The drive wheels of a small indoor robot are each pressed down by a shock absorber, whose upper eye needs a fixed point above the 4 mm steel chassis plate; this part provides it, 400 times a year. With the plate's top as datum, the eye's centre lies 137.7 mm up, and its 25 mm wide eye stands flat against the part's side, held by a shoulder screw with 11 mm of M6 thread. The absorber leans 16° from vertical in the plane of that side and pulls or pushes with up to 400 N, the part can be fastened from under the plate, and a cover leaves 175 mm of height.

Nothing here needs more than a straight bar, so I saw 15 × 25 mm 6061 to 152 mm, drill it and tap it.

The M6 hole goes through the 15 mm thickness, which takes all 11 mm of thread. It sits above the middle of the foot. Two M5 holes, 14 deep and 14 mm apart, take screws from under the plate.

The absorber's lean puts 110 N sideways at 137.7 mm, or 15 N m at the foot. Its eye's middle is 20 mm from the bar's middle, which adds 385 N × 20 mm = 7.7 N m the other way. At the foot, less the two tapped holes, that makes about 20 MPa, far below what 6061-T6 bears.

The screws matter more: the worse one sees about 1.4 kN, which M5 in a deep aluminium thread holds. So the 25 mm side lies along the lean, where it gives the screws their lever.

The model, in FreeCAD:

```python
"""Shock post."""

import math
import FreeCAD as App
import Part
from FreeCAD import Vector

PLATE_Z = 84
PLATE_T = 4
PLATE_TOP = PLATE_Z + PLATE_T
SHOCK_EYE = (30, 120)
SHOCK_L = 110
SHOCK_LEAN = -16
SHOCK_TOP = (SHOCK_EYE[0] - SHOCK_L * math.sin(math.radians(SHOCK_LEAN)), SHOCK_EYE[1] + SHOCK_L * math.cos(math.radians(SHOCK_LEAN)))
SHOCK_POST, SHOCK_POST_SCREWS = (15, 25, 152), [(0, -7), (0, 7)]
FORK_THREAD = (5, 14)


def turned(profile):
    """A solid of revolution about z from (radius, z) corners."""
    points = [Vector(r, 0, z) for r, z in profile]
    face = Part.Face(Part.makePolygon(points + points[:1]))
    return face.revolve(Vector(0, 0, 0), Vector(0, 0, 1), 360)


TAP_DRILL = {3: 2.5, 4: 3.3, 5: 4.2, 6: 5, 8: 6.8}


def tapped_end(size, depth):
    """Corners of a blind tapped hole from z = 0 upward: thread, run-out and the drill's point."""
    core = TAP_DRILL[size] / 2
    return [(0, depth + 4 + 0.6 * core), (core, depth + 4), (core, depth), (size / 2, depth), (size / 2, 0)]


SHOCK_POST_EYE = SHOCK_TOP[1] - PLATE_TOP


def make_shock_post():
    width, depth, height = SHOCK_POST
    post = Part.makeBox(width, depth, height, Vector(-width / 2, -depth / 2, 0))
    post = post.cut(Part.makeCylinder(6 / 2, 2 * width, Vector(-width, 0, SHOCK_POST_EYE), Vector(1, 0, 0)))     # M6
    screw = turned([*tapped_end(*FORK_THREAD), (0, 0)])
    for x, y in SHOCK_POST_SCREWS:
        post = post.cut(screw.translated(Vector(x, y, 0)))
    return post


result = make_shock_post()
Part.show(result)
```
